To tighten a robot's toothed belt, an M5 screw draws a sliding belt clamp along a beam; this block is what the screw pulls against. Distances run from the clamp's end face, and heights from the screw's axis.

The beam's ledge lies 21.5 mm below the axis. It extends 16 mm to the front of the axis and 17 mm to a wall behind, and ends at 73 mm. It has M5 threads at 34 and 50 mm, in line with the screw. The clamp needs 4 mm of travel toward the block, and a lock nut 2.5 mm high goes between them. The belt is set to 600 N. One is needed for each of 150 robots a year.

The pull acts 21.5 mm above the ledge, so the block wants to tip toward the clamp with 600 x 0.0215 = 13 N m. An L shape answers that. The upright stands at the front, and a 44 mm foot reaches back to put the two M5 screws behind the tipping edge. The rear screw then carries about 260 N.

The upright starts 13 mm from the clamp, which leaves room for travel and nut. It is 13 mm thick and 18 mm wide. At the top of the 10 mm foot it bends under 600 x 11.5 N mm, or 14 MPa, and a 3 mm radius eases the corner.

I mill it from 6061 bar and drill it from two sides. The 18 mm width stays clear of the wall behind.

CAD program (CadQuery, mm):

```python
"""Kick tension block. The clamp's end face lies at x = 50, and the screw's axis at y = -8, z = 0."""

import cadquery as cq

KICK_LEDGE = 76
HORN_TOP = 116
BELT_W = 25
BELT_PITCH = 10
PULLEY_GAP = 3
BELT_Z = -(2 * PULLEY_GAP + BELT_W / 2)
ANCHOR_TEETH = 10
ANCHOR_L = ANCHOR_TEETH * BELT_PITCH
KICK_BOLT_Y = -8
KICK_JACK_GAP = 13
TENSION_FOOT = (44, 10)
CLEARANCE = {3: 3.4, 4: 4.5, 5: 5.5, 6: 6.6, 8: 9}

KICK_BELT_Z = HORN_TOP + BELT_Z

KICK_ANCHOR_H = KICK_BELT_Z - KICK_LEDGE
KICK_BLOCK_FACE = ANCHOR_L / 2 + KICK_JACK_GAP

face, (length, foot), floor = KICK_BLOCK_FACE, TENSION_FOOT, -KICK_ANCHOR_H

lug = (
    cq.Workplane("XZ", origin=(0, KICK_BOLT_Y, 0))
    .polyline([
        (face, floor),
        (face + length, floor),
        (face + length, floor + foot),
        (face + KICK_JACK_GAP, floor + foot),
        (face + KICK_JACK_GAP, 8),
        (face, 8),
    ])
    .close()
    .extrude(18 / 2, both=True)
    .edges("|Y")
    .edges(cq.selectors.NearestToPointSelector((face + KICK_JACK_GAP, KICK_BOLT_Y, floor + foot)))
    .fillet(3)
)

jack_hole = (
    cq.Workplane("YZ", origin=(face, KICK_BOLT_Y, 0))
    .circle(CLEARANCE[5] / 2)
    .extrude(KICK_JACK_GAP)
)
tension_holes = (
    cq.Workplane("XY", origin=(face + 29, KICK_BOLT_Y, floor))
    .rarray(16, 1, 2, 1)
    .circle(CLEARANCE[5] / 2)
    .extrude(foot)
)

result = lug.cut(jack_hole).cut(tension_holes)
```
